A motor with 1.6 N·m turns this screw to draw a carriage along at 10 mm/min; at a stall the nut pushes it toward the motor with 1,500 N, and without power it must not run back, with grease at a friction of 0.10 to 0.15. In mm from the front face of the thrust bearings, positive away from the motor, its neighbours are that pair (8 mm bore, −14 to 0), a coupling (6 mm bore, −37 to −26), a floating bearing (8 mm bore, 164 to 171) in a block that ends at 175, and the carriage's 13.5 mm bore. The Tr12x3 nut, 18 mm long with a 9 mm bore, is wound on from the free end and works between 93 and 156. We build 300 machines a year and grease them yearly.

The thread has to hold the carriage without a brake. Tr12x3, with its 15° flanks, locks above a friction of 3 × cos 15° / (π × 10.5) = 0.088, so it holds at 0.10, though barely.

C45 is strong enough. The 8.3 mm relief before the thread carries 1,500 / 54 = 28 MPa, and the 6 mm tail sees 16 × 1,600 / (π × 6³) = 38 MPa of shear. The screw is turned from bright bar, and both 8 mm journals are ground between centres, so they run true to each other.

The thread covers only 89 to 164 mm, the nut's path with a little to spare; the rest stays plain at 12 mm. That diameter forms the shoulder that presses on the thrust bearings. Their journal is 13.5 mm long, 0.5 mm short of the pair, so that two lock nuts on M8x1 clamp the rings and not the shaft.

The free journal passes through the nut's bore at assembly. A circlip in its groove keeps the floating bearing on.

The model, in CadQuery:

```python
"""Lead screw. Along z from the thrust shoulder; the motor's end points down."""

import math
import cadquery as cq

PITCH = {2: 0.4, 3: 0.5, 4: 0.7, 5: 0.8, 6: 1, 8: 1.25}  # ISO metric coarse
FINE = 1  # M8x1
MOUTH = 0.5
RELIEF_W = 2
BEARING_BORE = 8
BEARING_W = 7
PAIR_W = 2 * BEARING_W
JOURNAL_D, JOURNAL_L = BEARING_BORE + 0.004, PAIR_W - 0.5  # k5, short of the rings so that the nuts clamp them
CENTRE_D, UNDERCUT_D, UNDERCUT_W = 3, 7.6, 0.8  # centre holes, and the grinding wheel's run-out at each shoulder
LEAD_D, LEAD, LEAD_ROOT, LEAD_FLANK, BACKLASH = 12, 3, 8.5, 15, 0.15  # Tr12x3 to ISO 2904
LEAD_FROM, LEAD_TURNS, LEAD_RELIEF, LEAD_RELIEF_D = 89, 25, 6, 8.3  # from the thrust shoulder
LEAD_TO = LEAD_FROM + LEAD_TURNS * LEAD
LOCK_THREAD_L = 10
TAIL_D, TAIL_L = 6, 13
CLIP_GROOVE_D, CLIP_GROOVE_W, CLIP_END = 7.6, 0.9, 3  # DIN 471


def turned(points):
    """A profile of (diameter, z), revolved about z."""
    profile = cq.Workplane("XZ").polyline([(d / 2, z) for d, z in points]).close()
    return profile.revolve(360, (0, 0, 0), (0, 1, 0))


def thread_root(m, pitch=None):
    """The diameter of a male thread's relief, and of its chamfer's tip."""
    return m - 1.5 * (pitch or PITCH[m])


def centre_hole(z, inward):
    """Profile of a 60 degree centre in an end face at z, from the axis outward."""
    return [(0, z + inward * CENTRE_D / 2 / math.tan(math.radians(30))), (CENTRE_D, z)]


def undercut(z, outward):
    """Profile from a journal to its shoulder at z."""
    return [(JOURNAL_D, z + outward * UNDERCUT_W), (UNDERCUT_D, z + outward * UNDERCUT_W), (UNDERCUT_D, z)]


def lead_gap(d, widens, play):
    """The width of a trapezoidal groove at a diameter; it widens outward (1) or inward (-1)."""
    return LEAD / 2 + play + widens * (d - LEAD_D + LEAD / 2) * math.tan(math.radians(LEAD_FLANK))


def lead_groove(body, inner, outer, widens, play, first, turns):
    """Cuts a right-hand trapezoidal groove between two diameters."""
    half = [(d / 2, lead_gap(d, widens, play) / 2) for d in (inner, outer)]
    helix = cq.Workplane(obj=cq.Wire.makeHelix(LEAD, LEAD, (LEAD_D - LEAD / 2) / 2))
    one_turn = (
        cq.Workplane("XZ")
        .polyline([(r, -w) for r, w in half] + half[::-1])
        .close()
        .sweep(helix, isFrenet=True)
        .val()
    )
    groove = [one_turn.moved(cq.Location((0, 0, first + k * LEAD))) for k in range(turns)]
    return cq.Workplane(obj=body.val().cut(*groove)).clean()


lock, relief, clip = -PAIR_W - LOCK_THREAD_L, -JOURNAL_L - RELIEF_W, LEAD_TO + BEARING_W
tail, end, root = lock - TAIL_L, clip + CLIP_END, thread_root(8, FINE)

thread = turned([(0, LEAD_FROM), (LEAD_D, LEAD_FROM), (LEAD_D, LEAD_TO), (0, LEAD_TO)])
thread = lead_groove(thread, LEAD_ROOT, LEAD_D + 0.5, 1, BACKLASH, LEAD_FROM - LEAD, LEAD_TURNS + 2)

screw = turned([
    *centre_hole(tail, 1), (TAIL_D - 2 * MOUTH, tail), (TAIL_D, tail + MOUTH), (TAIL_D, lock), (root, lock), (8, lock + (8 - root) / 2),
    (8, relief), (root, relief), (root, -JOURNAL_L), (JOURNAL_D, -JOURNAL_L), *undercut(0, -1),
    (LEAD_D, 0), (LEAD_D, LEAD_FROM - LEAD_RELIEF), (LEAD_RELIEF_D, LEAD_FROM - LEAD_RELIEF), (LEAD_RELIEF_D, LEAD_FROM), (0, LEAD_FROM),
])
screw = screw.union(thread)
screw = screw.union(turned([
    *centre_hole(end, -1), (JOURNAL_D - 2 * MOUTH, end), (JOURNAL_D, end - MOUTH), (JOURNAL_D, clip + CLIP_GROOVE_W),
    (CLIP_GROOVE_D, clip + CLIP_GROOVE_W), (CLIP_GROOVE_D, clip), (JOURNAL_D, clip), *undercut(LEAD_TO, 1), (0, LEAD_TO),
]))

result = screw
```
